One spacer is wanted for two jobs in a robot kit. Four carry the base of a turning sensor above a plate; three hang small sensor boards below another plate. With seven in each kit, that makes 35,000 a year.

- Clear distance between the parts it joins: 10 mm, in both jobs.
- At one end, an M3 x 8 screw comes through 3 mm of plastic.
- At the other end lies either a 3 mm plate with a 3.4 mm hole or a 1.6 mm board with a 3.2 mm hole. Under two of the four spacers that carry the base, the plate, which is acrylic, has a slot 3.4 mm wide and 10 mm long instead of the hole. Fixings there may stand up to 5 mm proud.
- The hanging boards stand 11 mm apart, side by side.
- Worst pull on one spacer, when the sensor is pushed sideways: 14 N.
- Pupils assemble it with a small spanner.

Two tapped ends would need a second length of screw: the M3 x 8 screw already takes 5 mm, and another M3 x 8 through the thin board would run into it. An M3 x 6 would clear it, but only by 0.6 mm, and pupils could mix the two up. So one end is tapped and the other has an M3 stud for a nut.

I turn it from hexagon brass, 4.7 mm across flats, which a spanner can hold and which fits easily at 11 mm spacing. The stud is 6 mm long: 3 mm of plate and 2.4 mm of nut leave 0.6 mm showing. A relief 1.2 mm long and 2.3 mm in diameter lets the hexagon's face seat flat. It ends inside even the 1.6 mm board, so the nut always meets full thread. Over a slot the hexagon's face rests on two strips only, about 3 mm² in all, so the nuts there must be tightened lightly to spare the acrylic.

The tapped hole is 8 mm deep plus its point, which leaves about 1.2 mm of solid brass above the stud. At the relief, 14 N over 4.15 mm² is under 4 MPa.

CAD program (build123d, mm):

```python
"""Short pillar."""

import math
from build123d import *

M3 = 3
M3_CORE = 2.5
DRAFT = 1
PILLAR_AF = 4.7
SHORT_PILLAR = 10
PILLAR_BORE, PILLAR_THREAD, PILLAR_CHAMFER = 8, 6.5, 0.3
STUD_L, RELIEF_D, RELIEF_W = 6, 2.3, 1.2
FLIP = Rot(180, 0, 0)


def slope(height, angle=DRAFT):
    return height * math.tan(math.radians(angle))


def hex_blank(length):
    """Hexagon bar with both ends chamfered."""
    corner = PILLAR_AF / math.sqrt(3)
    with BuildPart() as blank:
        with BuildSketch():
            RegularPolygon(corner, 6)
        extrude(amount=length)
        with BuildSketch(Plane.XZ):
            Polygon((0, 0), (corner - PILLAR_CHAMFER, 0), (corner + PILLAR_CHAMFER, 2 * PILLAR_CHAMFER), (corner + PILLAR_CHAMFER, length - 2 * PILLAR_CHAMFER), (corner - PILLAR_CHAMFER, length), (0, length), align=None)
        revolve(axis=Axis.Z, mode=Mode.INTERSECT)
    return blank.part


def tapped_end():
    """A blind M3 hole along +z, with the drill's point."""
    with BuildPart() as hole:
        with BuildSketch(Plane.XZ):
            Polygon((0, 0), (M3 / 2, 0), (M3 / 2, PILLAR_THREAD), (M3_CORE / 2, PILLAR_THREAD), (M3_CORE / 2, PILLAR_BORE), (0, PILLAR_BORE + slope(M3_CORE / 2, 31)), align=None)
        revolve(axis=Axis.Z)
    return hole.part


with BuildPart() as pillar:
    add(hex_blank(SHORT_PILLAR))
    with BuildSketch(Plane.XZ):  # M3 stud with its relief
        Polygon((0, 0), (0, -STUD_L), (M3 / 2 - PILLAR_CHAMFER, -STUD_L), (M3 / 2, PILLAR_CHAMFER - STUD_L), (M3 / 2, -RELIEF_W), (RELIEF_D / 2, -RELIEF_W), (RELIEF_D / 2, 0), align=None)
    revolve(axis=Axis.Z)
    with Locations(Pos(0, 0, SHORT_PILLAR) * FLIP):
        add(tapped_end(), mode=Mode.SUBTRACT)

result = pillar.part
```
